Needed: the motor's gear for the first stage of a robot's main turning axis, 300 a year. Measure along the motor shaft from the motor's flange face.

- Shaft: 24 mm diameter, from a 30 mm shoulder at 4 mm to its end at 47 mm. It has a key 8 mm wide and 22 long, centred at 33 mm, and an M8 thread in its end. A 32 mm washer under that screw holds the gear.
- Mate: a hardened spur gear, module 2, 107 teeth, 20° pressure angle. Its axis is 140 mm away, and its teeth lie from 27 to 47 mm.
- The gear goes in on the motor, through a 110 mm opening that narrows to 104 mm.
- Torque is up to 30 N m at starts, speed about 3,700 rpm, both directions, in semi-fluid grease.
- A dealer must be able to pull it off without a press.

Centre distance and module fix the count: 2 × 140 / 2 − 107 = 33 teeth. They share no factor with 107, so wear spreads over all pairs. The tip diameter is 70 mm and passes the opening easily.

The teeth run from 23 to 47.5 mm and cover the mate's whole width. A plain 40 mm hub fills the space back to the shoulder at 4 mm. The gear ends 0.5 mm beyond the shaft, so the washer pulls on the gear and not on the shaft's end.

At 30 N m the teeth carry 30 / 0.033 = 910 N. The mate is hard and would wear a soft pinion, so I use 42CrMo4, hobbed and then hardened. Hardening moves the bore, which is therefore ground afterwards, to 24.03 mm: it slides on by hand. The keyway is broached right through before hardening and leaves 4.7 mm of hub above it.

The model, in CadQuery:

```python
"""Base pinion."""

import math
import cadquery as cq

HUB_SLIP = 0.03
KEY = {8: (7, 4, 3.3)}  # DIN 6885 by width: height, depth in the shaft, in the hub
BACKLASH = 0.08  # off each gear's teeth


def polar(radius, degrees):
    return radius * math.cos(math.radians(degrees)), radius * math.sin(math.radians(degrees))


def flank(module, teeth):
    """(radius, half angle) of a 20 degree involute tooth from its root to its tip."""
    pitch = module * teeth / 2
    base, root, tip = pitch * math.cos(math.radians(20)), pitch - 1.25 * module, pitch + module
    roll = lambda r: math.sqrt(max((r / base) ** 2 - 1, 0))
    involute = lambda r: roll(r) - math.atan(roll(r))
    half = lambda r: math.degrees((math.pi * module / 2 - BACKLASH) / 2 / pitch + involute(pitch) - involute(r))
    return [(r, half(r)) for r in (root, base, pitch, tip)]


def toothed(module, teeth, z):
    """A spur gear's outline, with a tooth on its x axis."""
    side, step = flank(module, teeth), 360 / teeth
    root, tip = side[0][0], side[-1][0]
    outline = cq.Workplane("XY", origin=(0, 0, z)).moveTo(*polar(root, -side[0][1]))
    for k in range(teeth):
        up, down = ([polar(r, k * step + way * a) for r, a in side] for way in (-1, 1))
        outline = (
            outline.lineTo(*up[1])
            .threePointArc(up[2], up[3])
            .threePointArc(polar(tip, k * step), down[3])
            .threePointArc(down[2], down[1])
            .lineTo(*down[0])
            .threePointArc(polar(root, (k + 0.5) * step), polar(root, (k + 1) * step - side[0][1]))
        )
    return outline.close()


SHAFT, REACH = 24, 47
SHAFT_SHOULDER = 4
END_GAP = 0.5

module, teeth = 2, 33
low, high = 23, REACH + END_GAP
hub = 40
bore = SHAFT + HUB_SLIP
key = 8

wheel = toothed(module, teeth, low).extrude(high - low)
wheel = wheel.union(
    cq.Workplane("XY", origin=(0, 0, SHAFT_SHOULDER)).circle(hub / 2).extrude(low - SHAFT_SHOULDER)
)

bore_cut = (
    cq.Workplane("XZ")
    .polyline([
        (0, SHAFT_SHOULDER),
        (bore / 2 + 0.3, SHAFT_SHOULDER),
        (bore / 2, SHAFT_SHOULDER + 0.3),
        (bore / 2, high - 0.3),
        (bore / 2 + 0.3, high),
        (0, high),
    ])
    .close()
    .revolve(360, (0, 0, 0), (0, 1, 0))
)
keyway = cq.Workplane("XY", origin=(0, 0, SHAFT_SHOULDER)).box(
    bore / 2 + KEY[key][2], key, high - SHAFT_SHOULDER, centered=(False, True, False)
)

result = wheel.cut(bore_cut).cut(keyway)
```
